- Keeps the inner rings of two angular contact bearings apart on a router spindle's shaft.
- Bearings: 50 x 80 x 16, back to back, lightly preloaded. Their inner rings have a shoulder 61 mm in diameter.
- Shaft seat: 50 mm, js5. The spacer passes over an M50x1.5 thread to reach it.
- A standing spacer between the outer rings is 20 mm long with a 71 mm bore. Any difference in length between the two changes the preload.
- A lock nut clamps rings and spacer against the shaft's shoulder.
- Speed: 18,000 rpm, in clean grease.
- Quantity: 400 a year.

Length is what matters here, because a few microns between this ring and the outer spacer alter the preload. I turn it from 100Cr6 tube, harden it so that the clamped faces do not bed in, and grind it to the outer spacer's 20 mm.

The bore is 50.04 mm, so the ring slides over the seat without being pressed. The outside is 59 mm. That stays inside the inner ring's 61 mm shoulder, so the spacer touches nothing but the turning rings, and it leaves 6 mm all round to the standing spacer. The wall is about 4.5 mm, enough for flat end faces. A 0.5 mm chamfer at one end of the bore helps it over the thread.

The part in OpenSCAD (millimetres):

```openscad
// Front inner spacer.

$fn = 192;

FIT = 0.04;
FRONT_BORE = 50;
FRONT_SPACER = 20;

bore_d = FRONT_BORE + FIT;
outside = 59;
length = FRONT_SPACER;
chamfer = 0.5;

// A ring with its bottom rims chamfered, inside and out
module ring_of(bore_d, outside, length, chamfer) {
    rotate_extrude()
        polygon([
            [bore_d / 2 + chamfer, 0],
            [outside / 2 - chamfer, 0],
            [outside / 2, chamfer],
            [outside / 2, length],
            [bore_d / 2, length],
            [bore_d / 2, chamfer]
        ]);
}

ring_of(bore_d, outside, length, chamfer);
```
